The upper back of an exoskeleton's wearer leans against a flat aluminium plate. Please pad it between the shoulder straps.

Heights are from the hip axis, and sideways sizes from the plate's middle. The plate ends at 490. The straps are 50 mm wide, centred 58 mm to each side, and are fixed at heights 339 and 473 by bars whose screw heads stand 7.2 mm off the plate. A lumbar corset ends at 322. A lightening window, 50 wide and 32 high, is centred at height 454 and should not be felt.

The pad has to come off by hand for washing. It is held by patches, 1.5 mm thick when closed, at heights 353 and 478. One per machine, 60 a year.

Thickness comes first: the wearer must not feel the screw heads beside the pad. On its 1.5 mm patches, 10 mm of foam stands 11.5 mm off the plate, which is 4.3 mm beyond the heads and leaves room to compress.

The straps set the width. Their inner edges are 66 mm apart, so the pad is 62 mm wide, with 2 mm free on each side. It runs from height 331 to 487, just inside the plate's top edge and clear of the corset, and covers the window completely.

It is a plain flat piece, cut by laser from foam sheet, since a mould for 60 a year would gain nothing. Corners of 14 mm radius keep it from catching and peeling when clothes rub past. It has no holes; the patches hold it.

CAD program (CadQuery, mm):

```python
"""Back cushion."""

import cadquery as cq

BELT_STRAP_W = 50
BACK_TOP = 490
SHOULDER_Y = 58
SHOULDER_Z = 328

CUSHION_T = 10

result = (
    cq.Workplane("XY", origin=(0, (BACK_TOP + SHOULDER_Z) / 2, 0))
    .rect(2 * SHOULDER_Y - BELT_STRAP_W - 4, BACK_TOP - SHOULDER_Z - 6)
    .extrude(CUSHION_T)
    .edges("|Z")
    .fillet(14)
)
```
